- The fixed friction face of a servo motor's holding brake.
- Datum: that face and the shaft axis; the brake lies behind it.
- A phenolic disc rubs between radii 15.5 and 17.9 mm, pressed on by 80 N. This face reacts 0.47 N m.
- Three 4 mm spacers carry the plate at radius 22 mm, at 30, 150 and 270°. M2 countersunk screws pass through them into threads beyond.
- A splined hub, 25.2 mm over its tips, turns inside.
- At 90°, live contacts end 20.4 mm from the axis and need 2 mm of air. At 330°, an earth lug comes within 19.2 mm.
- A lead crosses 2.2 mm in front of the datum; plate and screw heads must stay behind it.
- The housing round it is 50.4 mm in bore.
- Dry, with some lining dust. 100,000 a year.

Only 2.2 mm is free in front of the friction face, so this is a flat steel plate, 1.8 mm thick, with the screw heads sunk flush. It is blanked from DC01, and the rubbing side is ground flat.

The 49.4 mm outline is cut by three flats 18.2 mm from the axis. They clear the live contacts by 2.2 mm and the earth lug by 1 mm, yet stay outside the lining's 17.9 mm. Two flats are needed; the third keeps the plate symmetrical. What remains between them is three lobes, just where the spacers stand.

The 26.5 mm bore clears the hub's splines by 0.65 mm.

Each 2.4 mm screw hole has only 1.5 mm of metal outside it, less than the plate's thickness. Punching would bulge the rim, so these holes are drilled and countersunk after blanking.

The part in build123d (millimetres):

```python
"""Brake plate. z runs to the rear: the screw heads sink into the front, at z = 0, and the friction face is at z = 1.8."""

import math
from build123d import *

CLEAR = {2: 2.4, 2.5: 2.9, 3: 3.4}  # clearance holes
SINK_M2 = 4.48  # for an ISO 10642 head
BRAKE_PLATE_T = 1.8
BRAKE_PLATE_D = 49.4
BRAKE_PLATE_BORE = 26.5
BRAKE_FLAT = 18.2
BRAKE_R = 22  # circle of the spacers and screws
SPACER_FIRST = 30
LOW = (Align.CENTER, Align.CENTER, Align.MIN)


def rim_corners(sketch):
    return [v for v in sketch.vertices() if math.hypot(v.X, v.Y) > BRAKE_PLATE_D / 2 - 0.01 and abs(v.Y) > 0.01]


with BuildPart() as plate:
    with BuildSketch() as outline:  # the flats at 90 and 330 degrees pass the live contacts and the earth lug
        Circle(BRAKE_PLATE_D / 2)
        RegularPolygon(BRAKE_FLAT, 3, major_radius=False, rotation=SPACER_FIRST, mode=Mode.INTERSECT)
        fillet(rim_corners(outline), 1.25)
    extrude(amount=BRAKE_PLATE_T)
    Hole(BRAKE_PLATE_BORE / 2)
    with PolarLocations(BRAKE_R, 3, SPACER_FIRST):
        Hole(CLEAR[2] / 2)
        Cone(SINK_M2 / 2, 0, SINK_M2 / 2, align=LOW, mode=Mode.SUBTRACT)

result = plate.part
```
